- Port half of the cover over a rear-mounted, air-cooled flat-four engine. It must come off sideways with exhaust and propeller in place.
- Datum: x aft from the fuselage's rear edge, y to port from the centre plane, z up from the crank axis.
- Fuselage edge: 196 mm half width, crown at z 147. Cooling air enters outside this edge, beside and above it.
- Port cylinder heads reach y 196.
- Exhaust: flange 90 mm across at x 235, y 150, z -52, with a 60 mm silencer hanging below. A 30 mm balance pipe at z -118 joins it to the starboard silencer at x 120, y -110. Hot air leaves here.
- Engine neck at the rear: 72 mm diameter. The propeller flange starts at x 315.
- M4 inserts in fuselage lugs at x 14: about y 145, z 106, and y 87, z -115.
- M4 inserts in the starboard half's strap at x 75 and 195, about 10 mm to port of the crown.
- Vibration, rain, engine heat. 30 a year.

The shape blends a fuselage section with a side cheek and a top hood, and only 30 are needed a year. Powder printing in PA12 makes it without a tool. The wall is 2 mm.

At the front the cheek stands about 70 mm outside the fuselage and the hood 115 mm above it, which opens the two air inlets. The shell ends at x 310, 5 mm short of the propeller flange.

Coming off sideways decides the openings. Half of a 124 mm hole passes the engine neck. The exhaust opening is two cuts in one. A straight one, 96 mm wide, runs from the port to the centre plane, so the 90 mm flange passes with 3 mm behind it and more in front. The other, 116 mm wide, slants from the port towards the starboard exhaust, over the balance pipe. Round the silencer it leaves a 28 mm gap that lets the air out and keeps heat off the nylon. Foil beside the exhaust may still prove necessary.

Four M4 screws hold the half, their heads in shallow seats.

The model, in build123d:

```python
"""Left cowl, drawn where it sits on the aircraft: X aft, Y to starboard, Z up. The brief's x is X - 3350, its y is -Y and its z is Z - 685."""

import math
from bisect import bisect
from functools import cache
from build123d import *

def sin(degrees):
    return math.sin(math.radians(degrees))


def cos(degrees):
    return math.cos(math.radians(degrees))


PRINT_WALL = 2
FUSELAGE = [(175, 22, 20, 618, 662, 2.0, 0.80), (240, 66, 56, 574, 714, 2.0, 0.70), (350, 122, 102, 533, 786, 2.0, 0.52),
            (520, 186, 160, 508, 863, 2.1, 0.26), (720, 232, 208, 502, 920, 2.2, 0.11), (950, 258, 236, 502, 946, 2.3, 0.08),
            (1250, 268, 246, 502, 938, 2.4, 0.08), (1600, 270, 248, 502, 918, 2.5, 0.08), (2000, 270, 248, 502, 910, 2.6, 0.08),
            (2280, 270, 248, 502, 914, 2.6, 0.08), (2480, 267, 245, 502, 918, 2.6, 0.08), (2800, 252, 228, 519, 918, 2.6, 0.14),
            (3100, 224, 200, 546, 888, 2.6, 0.24), (3350, 196, 176, 570, 832, 2.6, 0.34)]
TAIL_X = FUSELAGE[-1][0]
NOSE_FOCUS = 100  # the rows are faired as a parabola about this x
WATERLINE, SIDE_DRAFT = 640, 0.06  # where upper and lower shells part
UP = (Align.CENTER, Align.CENTER, Align.MIN)
DOWN = (Align.CENTER, Align.CENTER, Align.MAX)
CUT = Mode.SUBTRACT
X = Vector(1, 0, 0)
Y = Vector(0, 1, 0)


def spread(first, last, count):
    return [first + (last - first) * k / (count - 1) for k in range(count)]


def faired(rows, warp=float):
    """A batten through the rows (station, sizes...): a function that gives the sizes at any station."""
    knots = [warp(row[0]) for row in rows]
    gaps = [b - a for a, b in zip(knots, knots[1:])]
    columns = []
    for values in list(zip(*rows))[1:]:
        bends = [0.0] * len(rows)
        for _ in range(40):
            for k in range(1, len(rows) - 1):
                kink = (values[k + 1] - values[k]) / gaps[k] - (values[k] - values[k - 1]) / gaps[k - 1]
                bends[k] = (6 * kink - gaps[k - 1] * bends[k - 1] - gaps[k] * bends[k + 1]) / (2 * (gaps[k - 1] + gaps[k]))
        columns.append((values, bends))

    def sizes(station):
        k = min(max(bisect(knots, warp(station)) - 1, 0), len(gaps) - 1)
        b = (warp(station) - knots[k]) / gaps[k]
        a = 1 - b
        return [a * v[k] + b * v[k + 1] + ((a**3 - a) * m[k] + (b**3 - b) * m[k + 1]) * gaps[k] ** 2 / 6 for v, m in columns]

    return sizes


def oval(half, high, full, turn):
    """Across and up on a superellipse; turn 0 is the crown, 90 and -90 the widest points."""
    reach = (abs(sin(turn)) ** full + abs(cos(turn)) ** full) ** (-1 / full)
    return half * reach * sin(turn), high * reach * cos(turn)


def normal(surface, s, t):
    """The way out of the surface."""
    along, around = surface(s + 0.2, t) - surface(s - 0.2, t), surface(s, t + 1e-4) - surface(s, t - 1e-4)
    return along.cross(around).normalized() * surface.hand


def inset(surface, s, t, depth, thick=0):
    """The point in the section at s that lies so deep under the surface; with thick, for the tighter face of a square-cut plate."""
    if not depth:
        return surface(s, t)
    out = normal(surface, s, t)
    slope = out.dot(surface.axis)
    flat = out - surface.axis * slope
    return surface(s, t) - flat * ((depth + abs(slope) * thick / 2) / flat.dot(flat))


def surface_along(axis, hand, parting=None):
    """Marks a function as a surface whose sections stand square to the axis, and the height at which its shells part."""
    def mark(surface):
        surface.axis, surface.hand, surface.parting = axis, hand, parting
        return surface
    return mark


def curve(surface, s, runs, depth, thick=0, seam=0):
    """Splines through the section at s, one for each run of places."""
    edges = []
    for run in runs:
        points = [inset(surface, s, t, depth, thick) for t in run]
        for k in (0, -1):
            if surface.parting is not None and abs(surface(s, run[k]).Z - surface.parting) < 1e-6:
                points[k] = Vector(points[k].X, points[k].Y, surface.parting + math.copysign(seam, points[len(run) // 2].Z - surface.parting))
        edges.append(Edge.make_spline(points, parameters=list(range(len(points)))))
    return edges


def closed(edges, *corners):
    """The wire of these edges, closed by straight lines across their gaps and through the corners."""
    chain = []
    for edge, after in zip(edges, [*edges[1:], None]):
        points = [edge @ 1, after @ 0] if after else [edge @ 1, *corners, edges[0] @ 0]
        chain += [edge, *(Edge.make_line(a, b) for a, b in zip(points, points[1:]) if (a - b).length > 1e-5)]
    return Wire(chain)


def backward(runs):
    return [run[::-1] for run in runs[::-1]]


def layer(surface, stations, runs, outer, inner, seam=0):
    """The solid between two depths under the surface: a shell, a lid, a doubler."""
    first, *middle, last = spread(*stations, 3) if len(stations) == 2 else stations
    return Solid.make_loft([closed(curve(surface, s, runs, outer, 0, seam) + curve(surface, s, backward(runs), inner, 0, seam)) for s in (first + seam, *middle, last - seam)])


def seat(surface, s, t):
    """A place on the surface with Z pointing out of it, for a screw."""
    return Location(Plane(surface(s, t), z_dir=normal(surface, s, t)))


def facing(point, way):
    """A place at the point with Z along the way."""
    return Location(Plane(point, z_dir=way))


def bore(at, diameter, depth, above=0):
    """Cuts a flat-bottomed hole down the Z of each place."""
    with Locations(*[place * Pos(0, 0, above) for place in (at if isinstance(at, list) else [at])]):
        Cylinder(diameter / 2, depth + above, align=DOWN, mode=CUT)


def rod(start, end, diameter, mode=Mode.ADD):
    """A cylinder between two points."""
    way = Vector(end) - Vector(start)
    with Locations(facing(start, way)):
        return Cylinder(diameter / 2, way.length, align=UP, mode=mode)


def window(xs, ys, radius=0, mode=CUT):
    """A rectangle between two values on each axis, in a sketch."""
    with Locations((sum(xs) / 2, sum(ys) / 2)):
        size = abs(xs[1] - xs[0]), abs(ys[1] - ys[0])
        return RectangleRounded(*size, radius, mode=mode) if radius else Rectangle(*size, mode=mode)


pod_sizes = faired(FUSELAGE, lambda x: math.sqrt(x - NOSE_FOCUS))


@surface_along(X, 1, WATERLINE)
def back(x, t):
    """The upper half, from port (t = -1) over the crown to starboard."""
    half, _, _, top, full, _ = pod_sizes(x)
    y, z = oval(half, top - WATERLINE, full, 90 * t)
    lean = 1 - SIDE_DRAFT * z / half * (1 - z / (top - WATERLINE)) ** 2
    return Vector(x, y * lean, WATERLINE + z)


@surface_along(X, -1, WATERLINE)
def keel(x, t):
    """The lower half: belly (t to 1), chine (to 2) and side (to 3); negative to port."""
    half, chine, bottom, _, _, soft = pod_sizes(x)
    deep = WATERLINE - bottom
    corner, knee, rim = Vector(x, chine, bottom), Vector(x, half - SIDE_DRAFT * deep / 2, bottom + deep / 2), Vector(x, half, WATERLINE)
    start, end = corner - Y * (soft * chine), corner + (knee - corner) * min(2.6 * soft, 0.8 + 0.2 * soft)
    part = min(int(abs(t)), 2)
    a, b, c = [(Vector(x, 0, bottom), Vector(x, start.Y / 2, bottom), start), (start, corner, end), (end, knee, rim)][part]
    u = abs(t) - part
    point = a * (1 - u) ** 2 + b * (2 * u * (1 - u)) + c * u**2
    return Vector(x, math.copysign(point.Y, t), point.Z)


COWL_LUGS = {"upper": (back, 0.48, 0.07), "lower": (keel, 0.75, 0.14)}  # surface, place, half width
CRANK_Z = 685
COWL_X, COWL_END, COWL_HEART, COWL_BLEND = TAIL_X + 0.6, 3658, 715, 30
COWL = [(TAIL_X, 196, 570, 832, 3), (3450, 184, 580, 812, 3), (3560, 168, 596, 790, 3), (3625, 156, 607, 778, 3), (COWL_END, 136, 617, 762, 3)]
CHEEK = [(TAIL_X, 266, 596, 756, 3.6), (3450, 256, 600, 756, 3.6), (3560, 238, 606, 754, 3.6), (3625, 218, 614, 750, 3.6), (COWL_END, 178, 630, 738, 3.6)]
HOOD = [(TAIL_X, 118, 690, 947, 3.2), (3440, 112, 690, 936, 3.2), (3530, 102, 690, 914, 3.2), (3590, 90, 690, 884, 3.2), (3630, 72, 690, 814, 3.2), (COWL_END, 56, 690, 750, 3.2)]
COWL_STATIONS = [COWL_X + (COWL_END - COWL_X) * u * (1.55 - 0.55 * u) for u in spread(0, 1, 17)]
EXHAUST_PORTS = [(3585, -150), (3470, 110)]
COWL_OUTLET = 116
STRAP_SCREWS_X = (3425, 3545)
STRAP_SCREW_T = -0.016


@cache
def cowl_lobes(x):
    """Each lobe's reach from the heart, by the turn from its crown. The middle one carries on the fuselage's last section."""
    half, _, low, high, _, _ = pod_sizes(TAIL_X)
    last = [back(TAIL_X, t) for t in spread(0, 1, 13)] + [keel(TAIL_X, t) for t in spread(2.75, 0, 12)]
    lobes = []
    for rows in (COWL, CHEEK, HOOD):
        wide, bottom, top, full = faired(rows)(x)
        shape = [(p.Y / half, (2 * p.Z - low - high) / (high - low)) for p in last] if rows is COWL else [oval(1, 1, full, turn) for turn in range(0, 181, 6)]
        points = [(y * wide, z * (top - bottom) / 2 + (top + bottom) / 2 - COWL_HEART) for y, z in shape]
        lobes.append(faired([(math.degrees(math.atan2(abs(y), z)), math.hypot(y, z)) for y, z in points]))
    return lobes


@surface_along(X, 1)
def cowl_line(x, t):
    """From the crown (t = 0) round to starboard and the keel (1)."""
    turn = abs((180 * t + 180) % 360 - 180)
    reach = sum(lobe(turn)[0] ** COWL_BLEND for lobe in cowl_lobes(x)) ** (1 / COWL_BLEND)
    return Vector(x, reach * sin(180 * t), COWL_HEART + reach * cos(180 * t))


COWL_RUN = spread(0, 1, 51)


def cowl_screw(name, side=1):
    """The screw that goes through the cowl into this lug."""
    surface, place, _ = COWL_LUGS[name]
    edge = surface(TAIL_X, place)
    return seat(cowl_line, COWL_X + 13, side * math.atan2(edge.Y, edge.Z - COWL_HEART) / math.pi)


@cache
def cowl_blank():
    """The starboard half."""
    screws = [cowl_screw(name) for name in COWL_LUGS]
    with BuildPart() as cowl:
        add(layer(cowl_line, COWL_STATIONS, [COWL_RUN], 0, PRINT_WALL))
        extrude(Face(closed(curve(cowl_line, COWL_END, [COWL_RUN], PRINT_WALL / 5))), PRINT_WALL, dir=X)
        bore(screws, 4.5, 5)
        bore(screws, 8.2, 0.4, above=3)
        rod((3600, 0, CRANK_Z), (3700, 0, CRANK_Z), 124, CUT)
    return cowl.part


def cowl_half(blank):
    """The cooling air leaves through a slot round the exhaust, which keeps the heat off the cowl"""
    with BuildPart() as half:
        add(blank)
        with BuildSketch(Plane.XY.offset(CRANK_Z - 15)):
            SlotArc(Edge.make_line(*EXHAUST_PORTS), COWL_OUTLET)
            for x, y in EXHAUST_PORTS:
                window((x - CAN_D / 2 - 18, x + CAN_D / 2 + 18), (y, -math.copysign(1, y)), mode=Mode.ADD)
        extrude(amount=-120, mode=CUT)
    return half.part


def strap_screws():
    return [seat(cowl_line, x, STRAP_SCREW_T) for x in STRAP_SCREWS_X]


CAN_D = 60

with BuildPart() as half:
    add(cowl_half(cowl_blank().mirror(Plane.XZ)))
    bore(strap_screws(), 4.5, 5, above=1)
    bore(strap_screws(), 8.2, 0.4, above=3)

result = half.part
```
